This plate carries a printer's removable pad and moves up and down with it. In plan, from the middle of the machine, the pad covers x −162.5 to 117.5, y −170 to 115. It lies 1 mm above the plate on push-in rubber bumpers (4.5 mm holes). Its Ø27.7 foot drops through at (−22.5, −78) into a magnet cup, held by M3 screws 21.5 mm to either side. Sprung M5 countersunk bolts level the plate at (181, 168.4), (−187.8, 163.5) and (−22.5, −42). A front bar needs M4 screws at (−150.5, −177) and (105.5, −177), adjustable in y. A homing bolt passes at (−204.5, 216.8). Keep clear of Ø12 posts at (±231, 231), the lift nut (x ±23, y from 182), a box with its wiper (x 24 to 144, y from 133) and cartridges beyond x = −170 and 133, y up to 30. A 3 kg print may stand anywhere. 1,000 a year.

The obstacles give the plan: a tongue under the pad, narrow between the cartridges, and wings behind them that reach the rear levelling bolts. Notches clear the nut and the box. Such an outline suits laser cutting, here from aluminium 6061-T6, then painted.

The pad's front edge overhangs the front bolt by 128 mm. A 3 kg print on the pad's front edge bends a 4 mm plate by about 0.6 mm there; 3 mm would give 1.4 mm. That is in the middle of the edge: at its ends, 190 mm from the front bolt, the plate bends diagonally, and the same print bends the 4 mm plate by nearly 2 mm. A print at the pad's centre stands almost over the front bolt and hardly bends it.

The levelling holes are countersunk 2.9 mm deep, so the heads stay below the pad. Eleven bumper holes spread the load, three of them round the foot, where the magnet pulls. The bar's holes are slots with 2 mm of travel, so the bar can be pushed against the pad before it is tightened.

The part in CadQuery (millimetres):

```python
"""Print plate."""

import math
import cadquery as cq

POST = 231
SWITCH_T = 6.4
SWITCH_PIN = -2.5
JET_PITCH = 45
BED_X = -JET_PITCH / 2
PAD_W = 280
BAR_SCREW = (128, -177)
PLATE_T = 4
WING_X, WING_Y0, WING_Y1 = 223, 98, 228
CUP_Y = -78
PLATE_HOLE = 30
CUP_PITCH = 43
CUP_SCREWS = [(BED_X + s * CUP_PITCH / 2, CUP_Y) for s in (-1, 1)]
REST_RING = [(-29, 11), (29, 11), (0, -31)]  # three rests round the foot take the magnet's pull, so that it doesn't dish the pad
RESTS = [(BED_X + x, y) for x in (-112, 0, 112) for y in (-150, -30, 90) if (x, y) != (0, -30)] + [(BED_X + x, CUP_Y + y) for x, y in REST_RING]
ARM_ANGLE = {1: 41.5, -1: 35.5}  # right, left: degrees from the y axis of the two arms under the plate, which carry the rear levelling bolts
HOUSING_R = 15
LEVEL_S = 80
LEVEL_IN = 11
NOSE_BOLT = -42
SCREW_Y = 196
Z_SWITCH_X = -207
Z_SWITCH_Y = -11
BOX_X = 84
BOX_W = 120
BOX_Y0 = 140
CLEAR = {2: 2.4, 3: 3.4, 4: 4.5, 5: 5.5, 6: 6.6}


def arm_axes(side):
    """For an arm under the plate: where its inner face touches the housing that slides on the post, the way it runs, and the way it faces."""
    a = math.radians(ARM_ANGLE[side])
    along, out = cq.Vector(-side * math.sin(a), -math.cos(a)), cq.Vector(side * math.cos(a), -math.sin(a))
    return cq.Vector(side * POST, POST) + out * HOUSING_R, along, out


def on_arm(side, s, out=0):
    start, along, facing = arm_axes(side)
    return start + along * s + facing * out


LEVEL_BOLTS = [on_arm(side, LEVEL_S, -LEVEL_IN).toTuple()[:2] for side in (1, -1)] + [(BED_X, NOSE_BOLT)]
BAR_SCREWS = [(BED_X + s * BAR_SCREW[0], BAR_SCREW[1]) for s in (-1, 1)]
Z_STRIKER = (Z_SWITCH_X - SWITCH_PIN, POST + Z_SWITCH_Y - SWITCH_T / 2)

half, waist, ear = PAD_W / 2 - 2, PAD_W / 2 - 16, BAR_SCREW[1] - 9
notch = (BOX_X - BOX_W / 2 - 5, BOX_X + BOX_W / 2 + 5, BOX_Y0 - 14)
outline = [
    (BED_X - half, ear), (BED_X + half, ear), (BED_X + half, ear + 18), (BED_X + waist, ear + 36), (BED_X + waist, WING_Y0), (WING_X, WING_Y0), (WING_X, WING_Y1),
    (WING_X - 40, WING_Y1), (notch[1], WING_Y1 - 30), (notch[1], notch[2]), (notch[0], notch[2]), (notch[0], SCREW_Y - 19), (-80, SCREW_Y - 19), (40 - WING_X, WING_Y1),
    (-WING_X, WING_Y1), (-WING_X, WING_Y0), (BED_X - waist, WING_Y0), (BED_X - waist, ear + 36), (BED_X - half, ear + 18),
]

plate = (
    cq.Workplane("XY")
    .polyline(outline).close()
    .extrude(PLATE_T)
    .edges("|Z").fillet(2)
    .faces(">Z").workplane(origin=(0, 0, PLATE_T))
    .pushPoints([(BED_X, CUP_Y)]).hole(PLATE_HOLE)
    .pushPoints(CUP_SCREWS).hole(3)
    .pushPoints(LEVEL_BOLTS).cskHole(CLEAR[5], 2.24 * 5, 90)
    .pushPoints([Z_STRIKER]).hole(10)
    # the bar is pushed back against the pad before it is tightened
    .pushPoints(BAR_SCREWS).slot2D(2 + CLEAR[4], CLEAR[4], 90).cutThruAll()
    .pushPoints(RESTS).hole(4.5)
)

result = plate
```
